On a walk-behind tracked machine, this part joins two handlebars to the engine plate, a 6 mm steel plate whose side wings are 85 mm wide fore and aft, reach 250 mm to each side of the machine's middle, and are supported only up to 95 mm from it. Each handlebar's foot stands 40 mm above the plate and is held by two M10 bolts in 16 mm sleeves, 198 mm from the middle and 22 mm before and behind the foot's centre line. An operator leaning on a grip twists each wing with 155 N m about the crosswise axis, outdoors in mud and rain, and 100 are needed a year.

The load is mainly torsion, so the section must be closed. The bare wing would see 3 × 155 N m / (85 × 6²) = 152 MPa of shear, above what mild steel stands without yielding.

I use rectangular tube, 80 × 40 × 3 mm in S235, laid flat and welded to the plate. Its shear is 155 N m / (2 × 77 × 37 × 3) = 9 MPa. The 40 mm height brings the feet to their level, and 80 mm leaves room for a weld on the 85 mm wing. At 500 mm long it covers both wings and stiffens them as one piece.

The tube is sawn to length and drilled through with four 16.2 mm holes. The sleeves pass through these and carry the bolts' clamping force, which would otherwise press the 3 mm walls together.

CAD program (CadQuery, mm):

```python
"""Handlebar beam, drawn standing on its left end.

z runs to the machine's right, and the machine's middle lies at z = 250. x points forward from
the feet's centre line; y, here called LEFT, points up from the tube's mid-height.
"""

import cadquery as cq

BAR_Y = 232
BAR_FOOT_X = -650
BAR_BOLTS = [(BAR_FOOT_X + x, BAR_Y - 34) for x in (-22, 22)]
BAR_BEAM = (80, 40)
BAR_BEAM_Y = 250


def box_tube(w, h, wall, length):
    outer = cq.Workplane("XY").rect(w, h).extrude(length).edges("|Z").fillet(2 * wall)
    inner = cq.Workplane("XY").rect(w - 2 * wall, h - 2 * wall).extrude(length).edges("|Z").fillet(wall)
    return outer.cut(inner)


# takes the handlebars' moment across the engine plate's wings
beam = box_tube(*BAR_BEAM, 3, 2 * BAR_BEAM_Y)
bolt_holes = (
    cq.Workplane("XZ", origin=(0, 0, BAR_BEAM_Y))
    .pushPoints([(x - BAR_FOOT_X, s * y) for x, y in BAR_BOLTS for s in (-1, 1)])
    .circle(16.2 / 2)
    .extrude(BAR_BEAM[1] / 2, both=True)
)

result = beam.cut(bolt_holes)
```
